Each arm of a folding drone turns by hand on an upright hinge and has to click into place open and folded. This spring does the clicking. In mm, from the hinge axis, x outward along the open arm:

- The arm's hub is 10.4 across, with two upright notches 0.75 deep, shaped for a nose of 0.6 radius. Each comes to (0, 5.2) at its end of the travel.
- The open notch has a 65° working flank. It must resist 2.5 N at the motor, 45.5 out, which is 114 mN m; that takes roughly 10 N of radial push.
- Two fixed pegs, 3.0 thick and up to 3.1 at the foot, stand at (−16.5, 5.6) and (−26, 5.6).
- Height between floor and cover: 7.9.
- Two of the four corners are mirror images.
- 200,000 a year; thousands of folds, dry.

Acetal bends often without cracking and slides well on plastic, so spring and nose can be one moulding with no metal.

The leaf reaches 14 mm from the outer eye to the hub. It tapers from 2.6 mm to 1.3 mm, which spreads the bending along it. With a height of 7.8 mm and a modulus of 2.8 GPa I get about 21 N/mm. The free nose lies 0.5 mm past its seat, so it presses with about 10.7 N in the notch. Riding over the rim it bends 1.25 mm and pushes 27 N; at the leaf's root that is 27 x 14 x 6 / (7.8 x 2.6²) = 43 MPa, which a smooth leaf of acetal bears for a moment. A sharp inner corner where the leaf's underside, which each fold stretches, meets the outer eye would about double the stress, to some 80 MPa, where acetal yields at about 65, and thousands of folds might crack it. So this corner has a radius of 1 mm, which keeps the peak to about 55 MPa and stays well clear of the hub.

Two eyes on a 3.2 mm foot stop the spring from turning. The draft runs both ways from the middle, so the piece is the same upside down and one mould serves both hands. Acetal creeps under steady load, so the remaining push after long storage must be tested.

The model, in CadQuery:

```python
"""Detent spring. A leaf on two pegs; its nose drops into the hub's notches. Turned over, it serves the other hand."""

import cadquery as cq

HUB_D = 10.4
NOSE_R, NOTCH_DEPTH, PRELOAD = 0.6, 0.75, 0.5
SPRING_PEGS, PEG_D, EYE_R = [(-16.5, 5.6), (-26, 5.6)], 3.1, 2.5
SPRING_T = 2.6
SPRING_TIP_T = 1.3
SPRING_FOOT_T = 3.2
SPRING_FACE_Y = 5
SPRING_H = 7.8
ROOT_R = 1  # where the leaf's underside, which each fold stretches, meets the outer eye

nose_y, face = HUB_D / 2 - NOTCH_DEPTH + NOSE_R - PRELOAD, SPRING_FACE_Y
(x0, y), (x1, _) = SPRING_PEGS

plan = (
    cq.Sketch()
    .polygon([
        (-NOSE_R, nose_y),
        (NOSE_R, nose_y),
        (NOSE_R, face + SPRING_TIP_T),
        (x0 + EYE_R, face + SPRING_T),
        (x0, face + SPRING_T),
        (x0, face),
        (-NOSE_R, face),
        (-NOSE_R, nose_y),
    ])
    .push([(0, nose_y)])
    .circle(NOSE_R)
    .reset()
    .push(SPRING_PEGS)
    .circle(EYE_R)
    .reset()
    .push([((x0 + x1) / 2, y)])
    .rect(x0 - x1, SPRING_FOOT_T)
    .reset()
    .clean()
    .vertices(cq.selectors.NearestToPointSelector((x0 + EYE_R, face, 0)))
    .fillet(ROOT_R)
    .reset()
)

pegs = cq.Workplane("XY").pushPoints(SPRING_PEGS).circle(PEG_D / 2).extrude(SPRING_H / 2, both=True)

spring = (
    cq.Workplane("XY")
    .placeSketch(plan)
    .extrude(SPRING_H / 2, taper=0.6)
    .mirror("XY", union=True)
    .cut(pegs)
)

result = spring
```
